Without something across its rear, the case of a low storage bench would lean into a parallelogram when pushed along its length. The panel to be designed closes that face and keeps it square: from the centre of the case's rear, the 15 mm edges of seat and floor run at heights of ±103.5 mm, with nail pilots at x = ±84, ±252, ±420 and ±588, and those of the sides stand at x = ±650, with pilots at heights of ±20 and ±60, all for 2 mm nails with 5 mm heads. The case measures 1,315 mm over its sides and 222 mm in height, the empty bench slides on the floor at a push of about 115 N, and 10,000 panels a year are wanted for dry rooms.

The panel works as a thin shear web, so it needs area and many fixings more than thickness. A push of 115 N on the seat is shared by the eight nails along its edge, about 14 N each. That suits 3 mm MDF.

It measures 1,309 × 216 mm and ends 3 mm inside the case's outline all round. Small errors in squareness then do not make it stick out, and 12 mm of each 15 mm edge is still covered.

The 24 holes are 2.5 mm wide for 2 mm nails. They show the owner where the pilots are and allow for small errors between panel and case, while the 5 mm heads still cover them. Hole centres lie 4.5 mm from the panel's edge.

Sawing, boring and one coat of paint complete it.

The model, in CadQuery:

```python
"""Back, drawn flat: heights run along y, and z = 0 is the outer face, 3 mm behind the case's rear."""

import cadquery as cq

ENDS = (-1, 1)
LENGTH = 1320
BAY_H = 192
PANEL = 15
OVERHANG = 2.5  # of top and bottom, at the ends and the front
SHEET, BACK_INSET = 3, 3  # the back
SIDE_X = LENGTH / 2 - OVERHANG - PANEL  # inner face of a side
BACK_L, BACK_H = 2 * (SIDE_X + PANEL - BACK_INSET), BAY_H + 2 * (PANEL - BACK_INSET)
NAIL_HOLE_D = 2.5
NAIL_PITCH_X = 168
NAIL_PITCH_Z = 40
NAIL_XS, NAIL_UPS = [(n - 3.5) * NAIL_PITCH_X for n in range(8)], [(n - 1.5) * NAIL_PITCH_Z for n in range(4)]
NAILS = [(x, j * (BAY_H + PANEL) / 2) for j in ENDS for x in NAIL_XS] + [(i * (SIDE_X + PANEL / 2), up) for i in ENDS for up in NAIL_UPS]

result = (
    cq.Workplane("XY")
    .rect(BACK_L, BACK_H)
    .extrude(-SHEET)
    .pushPoints(NAILS)
    .hole(NAIL_HOLE_D)
)
```
